In the lower front of a plasma etcher's welded frame, an upright is needed between two 50 mm rails, whose facing sides are 712 mm apart, to carry one side of an instrument rack and back the free edges of two cabinet doors. Measured from its left face, its front face and the lower rail, a 3 mm rack angle lies on the left face from 31 back and from 7 to 707 up; the left door ends 28 to the right and the right door starts at 36; a door magnet's M4 stud enters the front 12 right and 72 up; and a switch with two M4 screws sits on a plane 50 to the right, 16.5 back, 642 and 662 up. The rack's estimated 40 kg is shared by two angles and acts up to 265 behind the front face; 12 are made a year, for indoor use.

The rack angle and the switch need two side faces 50 apart, and both doors need a flat face behind their edges. A 50 x 50 x 3 square tube gives all of that without any machining except the holes. I saw it from S235, which welds to the rails, to 712 long.

Half the rack is 20 kg, or 196 N. It acts up to 240 behind the tube's axis, which makes 47 N m. Even if one section took all of it, at the magnet's hole, that is 47,000 / 7,600 = 6 MPa. Strength therefore doesn't set the wall. The threads do: 3 mm holds four turns of M4, so magnet and switch screw straight into the tube and need no nuts inside it.

The rack angle laps the left face by 50 - 31 = 19 mm, over its full 700 length, which leaves room for a long weld.

CAD program (CadQuery, mm):

```python
"""Centre post, built about its own middle: x to the right, y back, z up.

The places below are the machine's: there the post's left face is at x = 550, its front face at y = 0 and the top of the lower rail at z = 188.
"""

import cadquery as cq


def middle(span):
    return (span[0] + span[1]) / 2


def length(span):
    return span[1] - span[0]


THIN = 1.5
BASE_Z, SILL_Z = 138, 950
RAIL, TUBE_WALL, TUBE_R = 50, 3, 4
BAY_Z = (BASE_Z + RAIL, SILL_Z - RAIL)
CENTRE_POST_X = 575
CENTRE_POST = (CENTRE_POST_X, RAIL / 2, middle(BAY_Z))
SKIN_Y = -17  # front edge of the side panels, face of the cabinet doors
MAGNET_X, MAGNET_Z = 562, 260  # on the centre post
PLUNGER_FREE, PLUNGER_PRESS, DOOR_BOSS_L = 21, 4, 15
CABINET_SWITCH_Y, CABINET_SWITCH_Z = SKIN_Y + THIN + DOOR_BOSS_L + PLUNGER_FREE - PLUNGER_PRESS, 840  # at the free edge of the right cabinet door
COVER_SWITCH_HOLE_PITCH = 20
COVER_SWITCH_SCREW_REACH = 35 - 30  # into the post, past the switch

long = length(BAY_Z)

tube = (
    cq.Workplane("XY")
    .box(RAIL, RAIL, long)
    .edges("|Z")
    .fillet(TUBE_R)
)
bore = (
    cq.Workplane("XY")
    .box(RAIL - 2 * TUBE_WALL, RAIL - 2 * TUBE_WALL, long)
    .edges("|Z")
    .fillet(TUBE_R - TUBE_WALL)
)

magnet_hole = (
    cq.Workplane("XZ", origin=(0, -RAIL / 2, 0))
    .center(MAGNET_X - CENTRE_POST[0], MAGNET_Z - CENTRE_POST[2])
    .circle(4 / 2)
    .extrude(-8)
)
switch_holes = (
    cq.Workplane("YZ", origin=(RAIL / 2, 0, 0))
    .center(CABINET_SWITCH_Y - CENTRE_POST[1], CABINET_SWITCH_Z - CENTRE_POST[2])
    .pushPoints([(0, -COVER_SWITCH_HOLE_PITCH / 2), (0, COVER_SWITCH_HOLE_PITCH / 2)])
    .circle(4 / 2)
    .extrude(-COVER_SWITCH_SCREW_REACH)
)

result = tube.cut(bore).cut(magnet_hole).cut(switch_holes)
```
